One of two side members of a rover's frame, in dusty ground, ties the front wheel drives to the rear axle's roll joint, which puts up to 97 N m into it; two are needed yearly. With x rearward from mid-wheelbase and z up from axle height, in mm, it meets the drive's 61 pilot and eight M3 (70 circle, first at 22.5°) at (-290, 0), M4 cross rods at (-164, 24), (3, 18), (160, 9), and the joint's M5 at x 219/237 and 6 mm dowels at x 228, all at z -19/10. M3 screws enter from below at x -232, -207, -185, -125, -60, -22 (z -38) and 66, 204 (z -27), above at x -225, -140, -27 (z 36), in front at z -10, 24 (x -340.5); a tray's lip crosses at x -257 to -254, up to z -29.5, and cables cross its edges.

Every interface lies in one upright plane or on its edges, so a flat plate does the job: 6061, laser-cut, 6.35 mm thick, which leaves room for M3 threads in the edges.

The plate is 74 mm deep in front and 63 mm behind, where the underside ramps up. Six windows lighten it and leave 12 mm chords beside the large rear ones. At the last window the section modulus is about 3,200 mm³, so 97 N m gives 30 MPa.

Round the front drive the outline swells to a 76 mm disc with a 61.4 mm hole for the pilot. A notch 6.5 mm wide and 10 mm high lets the tray's lip through.

At the roll joint, two 6.03 mm dowel holes stand 29 mm apart. Alone they would take 3.3 kN each, 88 MPa on the plate. They are reamed together with the joint's housing. Outline and windows get a 0.3 mm chamfer for the cables' sake; the model leaves it out, so the order must name it.

The model, in build123d:

```python
"""Longeron. One side of the frame, from the camera mast to the roll joint; y is up."""

import math
from typing import NamedTuple
from build123d import *

class Holes(NamedTuple):
    """A pattern of holes, sunk from a plane. kind: drill, ream or tap, each through or blind; a matched ream goes in through the mating piece, and its dowel stops on the drill's cone."""

    plane: Plane
    spots: list
    d: float
    depth: float
    kind: str = "drill"


def polar(radius, angle):
    return radius * math.cos(math.radians(angle)), radius * math.sin(math.radians(angle))


def bolt_circle(diameter, count, first=0):
    return [polar(diameter / 2, first + 360 * k / count) for k in range(count)]


def corners(half_x, half_y, x=0, y=0):
    return [(x + i * half_x, y + k * half_y) for i in SIDES for k in SIDES]


def facing(way, at):
    """The plane that looks along an axis; its coordinates are x and y, x and z, or y and z, the second reversed for -z, +y and -x."""
    normal = Vector(*[(way[1] == axis) * (1 if way[0] == "+" else -1) for axis in "xyz"])
    return Plane(origin=[at * (way[1] == axis) for axis in "xyz"], x_dir=(0, 1, 0) if way[1] == "x" else (1, 0, 0), z_dir=normal)


def holes_in(way, at, spots, d, depth, kind="drill"):
    """Holes in the face that looks that way; spots are the piece's own two other coordinates."""
    flip = -1 if way in ("-z", "+y", "-x") else 1
    return Holes(facing(way, at), [(u, flip * v) for u, v in spots], d, depth, kind)


SIDES = (-1, 1)
PITCH = {2.5: 0.45, 3: 0.5, 4: 0.7, 5: 0.8, 6: 1, 10: 1, 12: 1, 16: 1, 30: 1}
CLEAR = {2.5: 2.7, 3: 3.4, 4: 4.5, 5: 5.5, 6: 6.6, 12: 12.4}
WHEELBASE = 580
FRONT_X = -WHEELBASE / 2
FLANGE_D = 76
DRIVE_PILOT = 61
SLIP = 0.03  # dowel holes over their size, in the piece that comes off
DRIVE_BOLTS = bolt_circle(70, 8, 22.5)
FRAME_T, FRAME_TOP, FRAME_BOTTOM, FRAME_END, BELLY_Z = 6.35, 36, -38, 246, -27
FRAME_NOSE, FRAME_CHIN, FRAME_RAMP, MAST_SCREWS_Z = -340.5, -22, (24, 46), (-10, 24)
FRAME_WINDOWS = [(-244, -171, -26, 24), (-157, -89, -26, 24), (-77, -4, -26, 24), (26, 52, -15, 14), (74, 152, -15, 24), (168, 200, -15, 24)]  # x0, x1, z0, z1
CROSS_RODS = [(-164, 24), (3, 18), (160, 9)]
TRAY_SCREWS_X, TUB_SCREWS_X, BELLY_SCREWS_X, STACK_SCREWS_X = (-207, -60), (-232, -185, -125, -22), (66, 204), (-140, -27)
LID_PILLAR_X, FRAME_CHORD = -225, 12
PIVOT_JOINT = (228, -4.5)
PIVOT_PATTERN = (9, 14.5)
PIVOT_DOWEL = (6, 18)
PIVOT_SCREWS, PIVOT_DOWELS = corners(*PIVOT_PATTERN, *PIVOT_JOINT), [(PIVOT_JOINT[0], PIVOT_JOINT[1] + way * PIVOT_PATTERN[1]) for way in SIDES]
LONGERON_HOLES = [holes_in("-y", FRAME_BOTTOM, [(x, FRAME_T / 2) for x in TRAY_SCREWS_X + TUB_SCREWS_X], 3, 8, "blind tap"), holes_in("-y", BELLY_Z, [(x, FRAME_T / 2) for x in BELLY_SCREWS_X], 3, 8, "blind tap"),
                  holes_in("+y", FRAME_TOP, [(x, FRAME_T / 2) for x in (LID_PILLAR_X, *STACK_SCREWS_X)], 3, FRAME_CHORD, "tap"), holes_in("+z", FRAME_T, [(FRONT_X + x, z) for x, z in DRIVE_BOLTS], CLEAR[3], FRAME_T),
                  holes_in("+z", FRAME_T, CROSS_RODS, CLEAR[4], FRAME_T), holes_in("-x", FRAME_NOSE, [(z, FRAME_T / 2) for z in MAST_SCREWS_Z], 3, 11.5, "blind tap"),
                  holes_in("+z", FRAME_T, PIVOT_SCREWS, CLEAR[5], FRAME_T), holes_in("+z", FRAME_T, PIVOT_DOWELS, PIVOT_DOWEL[0] + SLIP, FRAME_T, "ream")]
TRAY_T, TRAY_PLAN = 1.52, [(-254, 184), (-157, 184), (-140, 142), (-22, 142), (-12, 132)]
TRAY_LIP, TRAY_NOTCH = 10, 6.5


def post(d, z0, z1, mode=Mode.ADD):
    with Locations((0, 0, (z0 + z1) / 2)):
        Cylinder(d / 2, abs(z1 - z0), mode=mode)


def panel(x0, x1, y0, y1, radius=0, mode=Mode.ADD):
    with Locations(((x0 + x1) / 2, (y0 + y1) / 2)):
        RectangleRounded(abs(x1 - x0), abs(y1 - y0), radius, mode=mode) if radius else Rectangle(abs(x1 - x0), abs(y1 - y0), mode=mode)


def pierce(spots, d):
    with Locations(*spots):
        Circle(d / 2, mode=Mode.SUBTRACT)


def outline(points, radius=0):
    """A polygon with rounded corners; radius is one for all, or one for each."""
    turn = sum(a[0] * b[1] - a[1] * b[0] for a, b in zip(points, [*points[1:], points[0]]))
    with BuildSketch() as sketch:
        Polygon(*points[:: 1 if turn > 0 else -1], align=None)
        for point, r in zip(points, radius if isinstance(radius, list) else [radius] * len(points)):
            if r:
                fillet(sketch.vertices().sort_by_distance((*point, 0))[0], r)
    return sketch.sketch


def on(plane, spots):
    return [plane.location * Pos(*spot) for spot in spots]


def sink(patterns):
    for holes in patterns:
        with Locations(*on(holes.plane, holes.spots)):
            post(holes.d, -holes.depth, 0, Mode.SUBTRACT)
            if holes.kind == "blind tap":
                post(holes.d - PITCH[holes.d], -holes.depth - 3 * PITCH[holes.d], 0, Mode.SUBTRACT)
            if holes.kind == "blind ream":
                post(holes.d - 0.2, -holes.depth - 1, 0, Mode.SUBTRACT)


with BuildPart() as longeron:
    with BuildSketch():
        add(outline([(FRONT_X, FRAME_BOTTOM), (FRAME_RAMP[0], FRAME_BOTTOM), (FRAME_RAMP[1], BELLY_Z), (FRAME_END, BELLY_Z), (FRAME_END, FRAME_TOP), (FRAME_NOSE, FRAME_TOP), (FRAME_NOSE, FRAME_CHIN)],
                    [0, 6, 6, 3, 3, 5, 6]))
        with Locations((FRONT_X, 0)):
            Circle(FLANGE_D / 2)
        pierce([(FRONT_X, 0)], DRIVE_PILOT + 0.4)
        with Locations((TRAY_PLAN[0][0] - TRAY_T, FRAME_BOTTOM)):  # the tray's lip passes
            SlotOverall(2 * TRAY_LIP, TRAY_NOTCH, rotation=90, mode=Mode.SUBTRACT)
        for window in FRAME_WINDOWS:
            panel(*window, 10, Mode.SUBTRACT)
    extrude(amount=FRAME_T)
    sink(LONGERON_HOLES)

result = longeron.part
```
